A drone stands on two legs that hang on horizontal 12 mm tubes, 155 mm apart, and would swing about them. Two flat ties, one at the front faces of the legs and one at the rear, must stop that. From the line through both tube axes, each leg offers an M3 screw 22 mm below and 22 mm further out than its tube. A hard landing puts 177 N upward on one leg, 103.5 mm outboard of its tube, which the two ties share. There are 25 mm free above the tubes' axes and 40 mm below. Hands carry the drone by its legs. The yearly need is 40 ties.

The landing turns a leg with 177 N x 103.5 mm = 18.3 N m, or 9.2 N m for each tie. A tie held at tube and screw resists it as a beam on edge, so depth matters more than thickness.

It is laser-cut from 2 mm 7075-T6 sheet, 43 mm deep. The outline runs 10.5 mm outside the four fixing points. Holes of 12.2 mm slip over the tubes, and holes of 3.4 mm take the screws, 31 mm away from them.

Between the tubes the web does little, so five triangular windows turn it into a truss with bars 5 mm wide. The chords lie 38 mm apart and carry at most 9,160 / 38 = 241 N, or 24 MPa on 10 mm². A 40 mm length of chord buckles only near 1,470 N, but nothing holds the truss's nodes sideways, so the tie can tip and buckle over the whole 155 mm between the tubes. This sets the thickness of the sheet. The two chords alone stand π/155 x √(EI x GJ) = π/155 x √(478,000 x 537,000) = 10.3 N m of even moment, or 1.75 times that, 18 N m, of one that fades to nothing at the far tube. That is nearly twice the 9.2 N m; what the diagonals add is not proven, and not counted. In 1.5 mm sheet the chords would stand only 7.9 N m, which is 1.3 N m short. The section through a tube hole sees about 27 MPa. Window corners are rounded to 2.5 mm to avoid notches.

The laser leaves sharp edges where hands take hold of the legs. So all cut edges are broken by about 0.3 mm on both faces after cutting, which the model notes but does not show.

The model, in FreeCAD:

```python
"""Bridge, drawn flat: x runs from midway between the tubes, y is the height above the floor, and the tubes' axes lie at y = 275."""

import FreeCAD as App
import Part
from FreeCAD import Vector
from math import cos, radians, sin, sqrt

PLATE_T = 2
M3_FREE = 3.4
RAIL_X = 77.5
RAIL_Z = 275
RAIL_D = 12
RAIL_HOLE = RAIL_D + 0.2
KNEE_R = 166
KNEE_X = 26
SHOULDER = 45
KNEE_Z = RAIL_Z + RAIL_X - KNEE_X - KNEE_R * sqrt(2)
TRUSS_PITCH, TRUSS_BAR, BRIDGE_RIM = 20, 5, 10.5
BRIDGE_S = 62


def polar(r, angle, x=0, y=0):
    return x + r * cos(radians(angle)), y + r * sin(radians(angle))


def on_shoulder(s, out=0):
    """A point of a leg: s up its straight shoulder from the knee, out from its centre line."""
    return polar(s, SHOULDER + 90, *polar(KNEE_R + out, SHOULDER, KNEE_X, KNEE_Z))


BRIDGE_HOLE = on_shoulder(BRIDGE_S)


def pierce(points, d):
    """Round holes through the plate."""
    return [Part.makeCylinder(d / 2, PLATE_T + 2, Vector(x, y, -1)) for x, y in points]


def web(points, r):
    """The outline that runs r outside a convex, counterclockwise ring of points."""
    points = [Vector(*p) for p in points]
    normals = []
    for a, b in zip(points, points[1:] + points[:1]):
        normals.append((b - a).cross(Vector(0, 0, 1)).normalize())
    edges = []
    for i, n in enumerate(normals):
        j = (i + 1) % len(points)
        a, b, turned = points[i], points[j], normals[j]
        middle = (n + turned).normalize()
        edges.append(Part.LineSegment(a + n * r, b + n * r).toShape())
        edges.append(Part.Arc(b + n * r, b + middle * r, b + turned * r).toShape())
    return Part.Face(Part.Wire(edges))


def truss_window(nodes):
    """The opening between three bars."""
    corner_r = 2.5
    a, b, c = [Vector(x, y, 0) for x, y in nodes]
    if (b - a).cross(c - a).z < 0:
        b, c = c, b
    # the corner arcs' centres form a smaller triangle about the same incentre
    la, lb, lc = (c - b).Length, (a - c).Length, (b - a).Length
    perimeter = la + lb + lc
    incentre = (a * la + b * lb + c * lc) * (1 / perimeter)
    inradius = (b - a).cross(c - a).z / perimeter
    scale = 1 - (TRUSS_BAR / 2 + corner_r) / inradius
    return web([incentre + (p - incentre) * scale for p in (a, b, c)], corner_r)


def make_bridge():  # a truss that ties the two legs together; its cut edges are to be broken on both faces, which is not drawn
    x, z = BRIDGE_HOLE
    chords = (RAIL_Z + BRIDGE_RIM - TRUSS_BAR / 2, z - BRIDGE_RIM + TRUSS_BAR / 2)
    nodes = [(k * TRUSS_PITCH, chords[k % 2]) for k in range(-3, 4)]
    ring = [(x, z, 0), (RAIL_X, RAIL_Z, 0), (-RAIL_X, RAIL_Z, 0), (-x, z, 0)]
    bridge = web(ring, BRIDGE_RIM).extrude(Vector(0, 0, PLATE_T))
    openings = []
    for k in range(len(nodes) - 2):
        window = truss_window(nodes[k:k + 3])
        window.translate(Vector(0, 0, -1))
        openings.append(window.extrude(Vector(0, 0, PLATE_T + 2)))
    openings += pierce([(RAIL_X, RAIL_Z), (-RAIL_X, RAIL_Z)], RAIL_HOLE)
    openings += pierce([(x, z), (-x, z)], M3_FREE)
    return bridge.cut(openings)


result = make_bridge()
Part.show(result)
```
